Near the top of a breaking hammer's welded box, a removable cross plate, 370 mm wide, 25 mm thick and about 270 mm high, backs a wear plate behind the percussion unit, and each end of it needs a support on the box's side wall. The side walls are 371 mm apart, the cross plate drops in from above, and an accumulator 280 mm across must pass between the two supports before it does. Measured from the cross plate's lower edge, the thrust acts 55 mm up and reaches 22 kN rearward per support, with constant shaking; 60 supports are made a year.

Each support has to do two things: carry the cross plate's lower edge and stop it from moving back. One L-shaped piece of 20 mm S355 does both, laser cut and welded flat against the side wall. The welds run along its rear, top and lower edges only: the cross plate ends 0.5 mm from the wall, so a fillet on the ledge or on the upright face behind it would hold it off.

The ledge is 25 mm deep, the thickness of the cross plate, and 22 mm high. Behind it a back 50 mm wide rises 190 mm above the ledge, well past the thrust line at 55 mm. Over that face the pressure averages 22,000 / (190 × 20) = 6 MPa.

Above that the front corner slopes back by 8 mm over 15 mm, so the cross plate finds its place when it is lowered in blind.

Two supports of 20 mm leave 371 − 40 = 331 mm between them, and the 280 mm accumulator passes with about 25 mm a side.

The part in build123d (millimetres):

```python
"""Bridge seat: the support for one end of the cross plate, here called the bridge.

x runs forward and y up, from an origin outside the part: the cross plate's lower edge lies at y = -490, its rear face at x = 134.5.
"""

import math
from functools import cache
from build123d import *

Z = Vector(0, 0, 1)
TOOL_X = 345
HOUSING_END = -1940
ROOM = 185.5
SHEET_T = 20
BRIDGE_T, Z_BRIDGE = 25, 1450
POINT = math.tan(math.radians(31))  # rise of a drill's cone


def outline(nodes):
    """A face, anticlockwise round corners (x, y), rounded corners (x, y, r) and eyes."""
    spots, radii = [Vector(n[0], n[1]) for n in nodes], [n[2] if len(n) == 4 else 0 for n in nodes]
    runs = []
    for k, a in enumerate(spots):
        b, ra, rb = spots[(k + 1) % len(nodes)], radii[k], radii[(k + 1) % len(nodes)]
        way = (b - a).normalized().rotate(Axis.Z, math.degrees(math.asin((ra - rb) / (b - a).length)))
        runs.append([a + way.cross(Z) * ra, b + way.cross(Z) * rb, way])
    edges = []
    for k, node in enumerate(nodes):
        before, after = runs[k - 1], runs[k]
        if len(node) == 3:
            back = node[2] * math.tan(math.radians(before[2].get_angle(after[2])) / 2)
            before[1], after[0] = before[1] - before[2] * back, after[0] + after[2] * back
        if len(node) > 2:
            edges.append(Edge.make_tangent_arc(before[1], before[2], after[0]))
    return Face(Wire(edges + [Edge.make_line(a, b) for a, b, _ in runs]))


def drill_of(hole):
    r, core = hole.d / 2, (hole.d - hole.pitch) / 2
    side = [(r, 0), (r, hole.tap), (core, hole.tap), (core, hole.depth)] if 0 < hole.tap < hole.depth else [(r, 0), (r, hole.depth)]
    half = Face(Wire.make_polygon([(x, 0, z) for x, z in [(0, 0), *side, (0, hole.depth + side[-1][0] * POINT)]]))
    return Plane(origin=hole.at, z_dir=hole.along).location * Solid.revolve(half, 360, Axis.Z)


def plate(nodes, t, holes=(), windows=(), drilled=()):
    with BuildPart() as piece:
        with BuildSketch():
            add(outline(nodes))
            for centre, d in holes:
                with Locations(centre):
                    Circle(d / 2, mode=Mode.SUBTRACT)
            for window in windows:
                add(outline(window), mode=Mode.SUBTRACT)
        extrude(amount=t, dir=Z)
        for hole in drilled:
            add(drill_of(hole), mode=Mode.SUBTRACT)
    return piece.part


@cache
def make_bridge_seat():
    face, back, ledge = TOOL_X - ROOM, TOOL_X - ROOM - BRIDGE_T, HOUSING_END + Z_BRIDGE
    return plate([(back - 50, ledge - 22), (face, ledge - 22), (face, ledge), (back, ledge), (back, ledge + 190), (back - 8, ledge + 205), (back - 50, ledge + 205)], SHEET_T)


result = make_bridge_seat()
```
